On a caliper's adjusting screw, a turning nut has to push a post along without scuffing it. This part goes between them.

- The screw is M5 and passes through; the part must slide and turn freely on it.
- On one side is a round brass post, 8 mm across, its axis square to the screw, with a 5.2 mm cross hole for the screw.
- On the other side is the flat end of the nut, 8 mm across.
- The screw's axis runs 5 mm above the face of a leg, which lies partly under this part. Stay within 9.5 mm across.
- Use no more than 7 mm of the screw's length.
- Thrust is 4 to 6 N in use, and 350 N when the nut is forced.

20,000 are needed each year.

The nut should rub on a flat ring, while the side toward the post need not turn. A short cone does this, drilled, turned, grooved across its nose and parted from C360 brass bar.

Its wide end is 8 mm across to match the nut, and clears the leg by 1 mm. The nose narrows to 6.5 mm, so it lies within the width of the 8 mm post. It stays a ring 0.65 mm wide around the bore, not a knife edge. A round groove across it, of 4 mm radius and 0.5 mm deep, seats on the post on each side of the cross hole. The two seats measure nearly 6 mm² together, so 350 N presses on them with about 60 MPa on average. As the radii never match quite, it may still dent the post or squeeze the solder between them; that is to be tested. The bore is 5.2 mm, free on the M5 thread. The length is 6.5 mm, of which 0.5 mm reaches over the post, and a 0.2 mm chamfer breaks the edge at the wide end.

The groove keeps the cone from turning with the nut. At equal friction a flat nose slips first, as it rubs at a mean radius of 2.9 mm and the wide end at 3.2 mm, and so it can scuff the post. The cone is also soft-soldered to the post in the groove, before the two go on the caliper, with an aluminium pin through both bores to line them up, as the solder doesn't wet it; the screw still slides and turns freely in them. Left loose, it could turn whenever a hand squeezes the legs and the post slides away from the nut, and the post would come back onto a groove that lies askew. That would put the post up to 0.5 mm off its setting, and the caliper's tips, 5.4 times as far from the pivot, up to 2.7 mm.

CAD program (CadQuery, mm):

```python
"""Thrust collar."""

import cadquery as cq

CLEAR_D = 5.2
COLLAR_L, COLLAR_D, NOSE_D, COLLAR_CHAMFER = 6.5, 8, 6.5, 0.2
GROOVE_R, GROOVE_DEPTH = 4, 0.5  # across the nose; it seats on the post and is soft-soldered there

result = (
    cq.Workplane("XZ")
    .polyline([
        (CLEAR_D / 2, 0),
        (NOSE_D / 2, 0),
        (COLLAR_D / 2, COLLAR_L - COLLAR_CHAMFER),
        (COLLAR_D / 2 - COLLAR_CHAMFER, COLLAR_L),
        (CLEAR_D / 2, COLLAR_L),
    ])
    .close()
    .revolve(360, (0, 0, 0), (0, 1, 0))
    .cut(
        cq.Workplane("YZ")
        .center(0, GROOVE_DEPTH - GROOVE_R)
        .circle(GROOVE_R)
        .extrude(COLLAR_D / 2, both=True)
    )
)
```
